Air at up to 8 bar has to reach a nozzle close to the road, through a straight stem. From the stem's upper end: a holder grips the first 30 mm in a 16 mm bore, with two M5 set screws; two clamps with 16 mm reamed bores, 25 mm long, slide over it to 60 and 296 mm; and the tip of a bought nozzle, M12 × 1.5 and 90 mm long, belongs at 460 mm. The lower clamp takes some air from the stem through a side port. Sealant closes the gaps round the stem in holder and clamps. Now and then the tip bumps something, with 50 N sideways. Water and grit are constant, and 400 stems are needed a year.

The nozzle's length leaves 460 − 90 = 370 mm for the stem. Drawn 304 tube, 16 mm with a 3 mm wall, is nearly the finished part and does not rust where grit would strip paint. It is faced and chamfered, then ground to 15.9 mm from end to end, because drawn tube varies too much to slide through two reamed clamps.

The wall is set by the nozzle's thread: M12 in the 10 mm bore still leaves 1.95 mm outside it. A bump of 50 N acts 430 mm below the holder: 21.5 N m, or 65 MPa, so the tube stays straight. Pressure adds next to nothing. A 6 mm hole through one wall, 296 mm down, feeds the lower clamp's port.

The model, in CadQuery:

```python
"""Lance: the stem. z runs down it, from 270 at its upper end to 640 at the nozzle's end."""

import cadquery as cq

CHAMFER = 0.5
PILOT_PLAY = 0.1
LANCE_D, LANCE_WALL, LANCE_SPAN = 16, 3, (270, 640)
CLAMP_Z = (330, 566)
TIP_D, TIP_DEPTH, TIP_PITCH = 12, 15, 1.5

# ground under the drawn tube's scatter, so that the clamps slide on
lance = (
    cq.Workplane("XY", origin=(0, 0, LANCE_SPAN[0]))
    .circle((LANCE_D - PILOT_PLAY) / 2)
    .circle(LANCE_D / 2 - LANCE_WALL)
    .extrude(LANCE_SPAN[1] - LANCE_SPAN[0])
    .faces("|Z")
    .edges()
    .chamfer(CHAMFER)
)

bleed = (
    cq.Workplane("YZ", origin=(-LANCE_D / 2, 0, CLAMP_Z[1]))
    .circle(6 / 2)
    .extrude(LANCE_WALL + 2)
)

# The stock drill that goes before a tap
core = (TIP_D - TIP_PITCH) / 2
# How far the drill's full diameter goes: past the thread
deep = TIP_DEPTH + 2.5 * TIP_PITCH

# a blind one ends in its drill's point
tip = (
    cq.Workplane("XZ", origin=(0, 0, LANCE_SPAN[1]))
    .polyline([
        (0, 1),
        (TIP_D / 2, 1),
        (TIP_D / 2, -TIP_DEPTH),
        (core, -TIP_DEPTH),
        (core, -deep),
        (0, -deep - 0.6 * core),
    ])
    .close()
    .revolve(360, (0, 0, 0), (0, 1, 0))
)

result = lance.cut(bleed).cut(tip)
```
